A 22 kg battery slides into a robot from the rear on an aluminium tray, 350 mm wide and 5 mm thick, that runs directly on a steel base plate. One of these on each side keeps the tray straight, and must catch it when it arrives up to 8 mm off line. Measured from the tray's centre line and from the drive axle, the base plate has M5 threads 184.75 mm out, at 90, 245 and 400 mm. A 4 mm steel lip lies on top, held by the same screws; it reaches from 154 to 194 mm out and from 70 to 450 mm back, and must hold the tray down without pinching it. The robot works indoors, and technicians change batteries in a hurry. That makes 400 a year.

The guide is both a fence and a spacer. At 6 mm thick it holds the lip 1 mm above the 5 mm tray, so the tray can rise no further and doesn't jam.

Its inner edge is 175.5 mm from the centre line, which gives the tray 0.5 mm of play on each side. The outer edge and both ends line up with the lip.

Over the last 30 mm at the rear the inner edge flares outward by 10 mm. A tray that comes in 8 mm off line meets the slope and is steered straight.

Laser-cut 6061 plate needs no further work: the profile and the three 5.5 mm holes come from one cut, and the aluminium doesn't rust where the tray rubs it bare. The shape is flat, with plain holes, so one part turned over serves the other side.

The part in CadQuery (millimetres):

```python
"""Tray guide. Drawn on the right, with its flared mouth at the rear; turned over, it serves the left."""

import cadquery as cq

TRAY_W = 350
TRAY_PLAY = 0.5
TRACK_X = 194
TRACK_Y = (90, 245, 400)
TRACK_ENDS = (70, 450)
TRACK_T = 6
TRACK_MOUTH = (10, 30)
CLEAR = {3: 3.4, 4: 4.5, 5: 5.5, 6: 6.6, 8: 9, 10: 11}
TRACK_SCREW_X = (TRAY_W / 2 + TRAY_PLAY + TRACK_X) / 2
TRACK_HOLES = [(TRACK_SCREW_X, y) for y in TRACK_Y]

inner, (front, rear) = TRAY_W / 2 + TRAY_PLAY, TRACK_ENDS
guide = (
    cq.Workplane("XY")
    .polyline([
        (inner, front),
        (TRACK_X, front),
        (TRACK_X, rear),
        (inner + TRACK_MOUTH[0], rear),
        (inner, rear - TRACK_MOUTH[1]),
    ])
    .close()
    .pushPoints(TRACK_HOLES)
    .circle(CLEAR[5] / 2)
    .extrude(TRACK_T)
)

result = guide
```
